An encoder's shaft runs in this part, which also closes its body and mounts in a panel. Heights are from the board's top. The base ends at 4.0 mm, 11.6 mm wide, with 0.94 mm holes at (4.5, 3.9) and (-4.5, -3.9). The panel's rear face is at 6.4 mm, with a 7.2 mm hole, an M7 x 0.75 nut and a 2.2 x 1.5 mm slot centred at x = -5.5. The journal is 3.46 mm; its 6 mm head lands at 11.6 mm with 50 N. A 0.3 mm wire ring round it, 3.75 mm outside, centred at 6.26 mm, takes 80 N upwards and mustn't open. A 4.7 mm rotor hub needs guiding up to 4.9 mm. A 0.1 mm spring with 0.8 mm holes at 5.35 mm radius, on a line at -36°, seats at 4.7 mm and flexes upwards. Four forked straps, 0.5 mm thick with 1.7 mm necks, at x = ±3.4, y = ±5.35, spread at 36° from 4.55 mm. The shaft sees 20 N sideways at 20.4 mm. 100,000 yearly.

A square flange with pockets, pegs and a round tube would mean much milling from bar, so I die-cast it in zinc and cut only the thread with its relief, and the bores. Flange, boss and collar have draft.

The 3.5 mm bore guides the journal over 5.2 mm. Below it a 3.9 mm cup with a 31° cone catches the ring: the cone presses it inwards under the 80 N, and the cup's wall leaves it no room to open over the journal. A 4.8 mm bore in a short collar guides the hub.

The thread ends in a 6 mm relief with a sloping flank, where the tool runs out. There 20 N x 13.5 mm gives about 14 MPa. A lug, 1.8 mm wide at its top, rises 0.3 mm above the mounting face into the panel's slot.

Two pegs locate the flange on the base. Two 0.7 mm posts are staked over the spring, with a hollow above the ring so that it can flex. Side pockets have seats sloped at 36° for the forks.

CAD program (CadQuery, mm):

```python
"""Bushing."""

from math import acos, cos, radians, sin, tan
import cadquery as cq

BODY_L = 11.6
BODY_W = 11.6
REAR_X = 6.7
BASE_TOP = 4
PEGS = [(4.5, 3.9), (-4.5, -3.9)]
PEG_D = 0.9
PEG_H = 0.6
LEAD_IN = 0.15
FLANGE_BAND, FLANGE_TOP, FLANGE_DRAFT, BAND_OUT = 4.6, 6.1, 3, 0.15
FRONT_CORNER, REAR_CORNER = 0.6, 0.3
BOSS_D, MOUNT_Z, LEAN = 9.4, 6.4, 0.05  # LEAN: the draft of a low round wall
THREAD_D = 7
BUSH_TOP = 11.6
BUSH_CHAMFER = 0.5
LUG_L, LUG_W, LUG_OUT, LUG_TOP = 1, 2, 0.3, 6.7
POCKET_W, POCKET_Z, POCKET_R = 4, 4.9, 0.8
RELIEF_D, RELIEF_Z, RELIEF_W, RELIEF_FLANK = 6, LUG_TOP + 0.2, 0.7, 0.3  # the thread runs out on the flank
BORE_D, CEILING = 3.5, 5.5
COLLAR_D, COLLAR_Z, GUIDE_D, SHOULDER_Z = 6, 4.2, 4.8, 6.1
CUP_D, CUP_Z, CUP_CONE = 3.9, 6.3, 31  # the ring's seat: its cone presses the ring shut, its wall traps it
POST_D, POST_HEAD_D, POST_HEAD_H = 0.7, 1.1, 0.15
POST_R, POST_ANGLE, POST_SEAT_R, POST_SEAT_OUT, SPRING_GAP = 5.35, -36, 1.7, 0.9, 0.15
SPRING_T = 0.1
SPRING_OD = 9.4
SPRING_Z = 4.6
SPRING_EAR = 1.6
STRAP_X = 3.4
STRAP_Y = 5.1
STRAP_PLAY = 0.15
NECK_W = 1.7
FORK_Z = 4.55
PRONG_ANGLE = 36


def level(z):
    return cq.Workplane("XY", origin=(0, 0, z))


def spring_outline(z, gap=0):
    """A circle that runs out along its tangents to two ears, with no notch to gather stress."""
    turn = acos((SPRING_OD - SPRING_EAR) / 2 / POST_R)
    rim, ear = SPRING_OD / 2 + gap, SPRING_EAR / 2 + gap
    rim_x, rim_y = rim * sin(turn), rim * cos(turn)
    ear_x, ear_y = ear * sin(turn), POST_R + ear * cos(turn)
    return (
        level(z)
        .transformed(rotate=(0, 0, POST_ANGLE - 90))
        .moveTo(rim_x, -rim_y)
        .threePointArc((rim, 0), (rim_x, rim_y))
        .lineTo(ear_x, ear_y)
        .threePointArc((0, POST_R + ear), (-ear_x, ear_y))
        .lineTo(-rim_x, rim_y)
        .threePointArc((-rim, 0), (-rim_x, -rim_y))
        .lineTo(-ear_x, -ear_y)
        .threePointArc((0, -POST_R - ear), (ear_x, -ear_y))
        .close()
    )


staked = True

# flange
bushing = level(FLANGE_BAND)
half_w = BODY_W / 2
for front, height in (BODY_L / 2 + BAND_OUT, BASE_TOP - FLANGE_BAND), (BODY_L / 2, FLANGE_TOP - FLANGE_BAND):
    flange = (
        level(FLANGE_BAND)
        .polyline([
            (-front, -half_w + FRONT_CORNER),
            (-front + FRONT_CORNER, -half_w),
            (REAR_X - REAR_CORNER, -half_w),
            (REAR_X, -half_w + REAR_CORNER),
            (REAR_X, half_w - REAR_CORNER),
            (REAR_X - REAR_CORNER, half_w),
            (-front + FRONT_CORNER, half_w),
            (-front, half_w - FRONT_CORNER),
        ])
        .close()
        .extrude(height, taper=FLANGE_DRAFT)
    )
    bushing = bushing.union(flange)
lug = (
    level(FLANGE_BAND)
    .center(-BODY_L / 2 + (LUG_L - LUG_OUT) / 2, 0)
    .rect(LUG_L + LUG_OUT, LUG_W)
    .extrude(LUG_TOP - FLANGE_BAND, taper=FLANGE_DRAFT)
)
bushing = bushing.union(lug)

# boss and threaded tube
tube = (
    cq.Workplane("XZ")
    .polyline([
        (0, FLANGE_TOP),
        (BOSS_D / 2, FLANGE_TOP),
        (BOSS_D / 2 - LEAN, MOUNT_Z),
        (THREAD_D / 2, MOUNT_Z),
        (THREAD_D / 2, RELIEF_Z),
        (RELIEF_D / 2, RELIEF_Z),
        (RELIEF_D / 2, RELIEF_Z + RELIEF_W),
        (THREAD_D / 2, RELIEF_Z + RELIEF_W + RELIEF_FLANK),
        (THREAD_D / 2, BUSH_TOP - BUSH_CHAMFER),
        (THREAD_D / 2 - BUSH_CHAMFER, BUSH_TOP),
        (0, BUSH_TOP),
    ])
    .close()
    .revolve(360, (0, 0, 0), (0, 1, 0))
)
bushing = bushing.union(tube)

# the spring's room, with a round seat over each ear
bushing = bushing.cut(spring_outline(BASE_TOP, SPRING_GAP).extrude(SPRING_Z + SPRING_T - BASE_TOP))
seats = (
    level(BASE_TOP)
    .polarArray(POST_R + POST_SEAT_OUT, POST_ANGLE, 360, 2)
    .circle(POST_SEAT_R)
    .extrude(CEILING - BASE_TOP)
)
bushing = bushing.cut(spring_outline(BASE_TOP, SPRING_GAP).extrude(CEILING - BASE_TOP).cut(seats))

# collar; in it the rotor's guide, the ring's cup and the bore
collar = (
    cq.Workplane("XZ")
    .polyline([(0, COLLAR_Z), (COLLAR_D / 2, COLLAR_Z), (COLLAR_D / 2 + LEAN, CEILING), (0, CEILING)])
    .close()
    .revolve(360, (0, 0, 0), (0, 1, 0))
)
bore = (
    cq.Workplane("XZ")
    .polyline([
        (0, COLLAR_Z),
        (GUIDE_D / 2, COLLAR_Z),
        (GUIDE_D / 2, SHOULDER_Z),
        (CUP_D / 2, SHOULDER_Z),
        (CUP_D / 2, CUP_Z),
        (BORE_D / 2, CUP_Z + (CUP_D - BORE_D) / 2 * tan(radians(CUP_CONE))),
        (BORE_D / 2, BUSH_TOP),
        (0, BUSH_TOP),
    ])
    .close()
    .revolve(360, (0, 0, 0), (0, 1, 0))
)
bushing = bushing.union(collar).cut(bore)

# pockets with sloping seats for the straps' forks
flare = (POCKET_Z - FORK_Z) * tan(radians(PRONG_ANGLE))
depth = BODY_W / 2 - STRAP_Y
for y in (-STRAP_Y, BODY_W / 2):
    for x in (-STRAP_X, STRAP_X):
        pocket = (
            cq.Workplane("XZ", origin=(x, y, POCKET_Z + POCKET_W / 2))
            .rect(POCKET_W, POCKET_W)
            .extrude(depth)
            .edges("|Y")
            .fillet(POCKET_R)
        )
        fork = (
            cq.Workplane("XZ", origin=(x, y, 0))
            .polyline([
                (-NECK_W / 2, FORK_Z),
                (NECK_W / 2, FORK_Z),
                (NECK_W / 2 + flare, POCKET_Z),
                (-NECK_W / 2 - flare, POCKET_Z),
            ])
            .close()
            .extrude(depth)
        )
        neck = (
            cq.Workplane("XZ", origin=(x, y, POCKET_Z / 2))
            .rect(NECK_W + STRAP_PLAY, POCKET_Z)
            .extrude(depth)
        )
        bushing = bushing.cut(pocket.union(fork).union(neck))

# pegs into the base, and the spring's posts
pegs = (
    level(BASE_TOP - PEG_H)
    .pushPoints(PEGS)
    .circle(PEG_D / 2)
    .extrude(PEG_H)
    .faces("<Z")
    .edges()
    .chamfer(LEAD_IN)
)
upset = POST_HEAD_H * (POST_HEAD_D / POST_D) ** 2
head_d, head_h = (POST_HEAD_D, POST_HEAD_H) if staked else (POST_D, upset)
posts = level(SPRING_Z).polarArray(POST_R, POST_ANGLE, 360, 2).circle(POST_D / 2).extrude(SPRING_T)
heads = level(SPRING_Z - head_h).polarArray(POST_R, POST_ANGLE, 360, 2).circle(head_d / 2).extrude(head_h)
bushing = bushing.union(pegs).union(posts).union(heads)

result = bushing
```
